The cap closes the top of a 400 V bushing and passes the nut's clamping force to the stem seal. Heights count from the transformer's cover.

- Below it: a rubber seal, 48 mm outside, on a porcelain body 51 mm across. The seal is squeezed from 5 to 4 mm, and its top then lies at 62 mm.
- Through it: a live copper stem, 20 mm in diameter.
- On it: a washer of 37 mm outside diameter and a thin M20 nut. For air clearance this live washer must stand at least 80 mm high.
- Outdoors for decades, in rain and sun, on a stem that warms with its 455 A.
- 1,800 a year.

Porcelain suits a part that is only pressed, never bent, and that has to insulate in sun and rain. At 1,800 a year it is pressed in a die, glazed and fired.

The cap is 26 mm high, which lifts the live washer to 88 mm. Its 51 mm diameter matches the body below. A 6 mm radius at the top edge leaves a flat 39 mm across, enough for the whole 37 mm washer, so the load does not fall on an edge. The lower edge has a 2 mm radius.

Fired porcelain strays by about 3%. The bore is therefore 21 mm: even if it shrinks by 0.6 mm, the 20 mm stem still passes. It needs no closer fit, since the seal does the sealing.

The model, in CadQuery:

```python
"""LV cap. z = 0 is its underside, which lies 62 mm above the transformer's cover."""

import cadquery as cq

LV_STEM = 20
LV_CAP_D = 51
LV_CAP_H = 26

stem = LV_STEM
cap_d = LV_CAP_D

result = (
    cq.Workplane("XY")
    .circle(cap_d / 2)
    .extrude(LV_CAP_H)
    .faces("<Z").edges().fillet(2)
    .faces(">Z").edges().fillet(6)
    .cut(cq.Workplane("XY").circle(stem / 2 + 0.5).extrude(LV_CAP_H))
)
```
